Flexible braids bring 2,000 A to this conductor in a circuit breaker's pole, and it passes the current to a 100 mm wide busbar through a joint with three M12 bolts at 25 mm pitch, 16 mm from its front end. Below it, an insulating spacer offers M6 threads 45 mm from that end and a 16 mm wide steel bridge offers M6 threads at 97 mm, all 33.5 mm to each side of the middle; four braid shoes, 22 mm wide and 15 mm high at 24.5 mm pitch, butt against it at 113 mm. A fault's 105 kA peak pushes it upward with 3.6 kN, it works indoors in open gear, and the works needs 1,500 a year.

A plain length of 100 x 15 mm ETP copper bar does this job. It matches the busbar's width and the shoes' height, so each shoe is brazed to the end face over its full 15 mm; the row of four is 3 × 24.5 + 22 = 95.5 mm wide and fits on the bar. The current density is 2,000 / 1,500 = 1.3 A/mm², and 1.5 across a pair of screw holes.

The bar is sawn, milled to 113 mm and drilled. Four 6.6 mm holes let M6 screws through to the threads below, so it needs none of its own. If the whole 3.6 kN pulled at the rear end, 16 mm past the rear holes, the bending stress there would be 3,600 × 16 / (86.8 × 15² / 6) = 18 MPa, which copper bar takes easily. The three busbar holes are 13 mm, a fine clearance for M12, with a light countersink on top. Silver plating follows the brazing and protects the joint faces.

CAD program (FreeCAD, mm):

```python
"""Upper terminal."""

import FreeCAD as App
import Part
from FreeCAD import Vector

M6_CLEAR = 6.6
BAR_W, BAR_T, BAR_EDGE = 100, 15, 1
UPPER_L = 113
PALM_HOLE, PALM_PITCH, PALM_Y, PALM_SINK = 13, 25, 16, 14
BOLT_X, BOLT_Y, SCREW_Y = 33.5, 45, 97
length = UPPER_L
holes = [(BOLT_X, y, M6_CLEAR) for y in (BOLT_Y, SCREW_Y)]

part = Part.makeBox(BAR_W, length, BAR_T, Vector(-BAR_W / 2, 0, 0))
long_edges = [e for e in part.Edges if abs(e.Length - length) < 1e-6]
part = part.makeFillet(BAR_EDGE, long_edges)

for x, y, diameter in holes:
    for side in (-x, x):
        part = part.cut(Part.makeCylinder(diameter / 2, BAR_T + 2, Vector(side, y, -1)))

# 90 degree countersinks: the cone is as deep as its radius
sink = PALM_SINK / 2
for x in (-PALM_PITCH, 0, PALM_PITCH):
    part = part.cut(Part.makeCylinder(PALM_HOLE / 2, BAR_T + 2, Vector(x, PALM_Y, -1)))
    part = part.cut(Part.makeCone(0, sink, sink, Vector(x, PALM_Y, BAR_T - sink)))

result = part
Part.show(result)
```
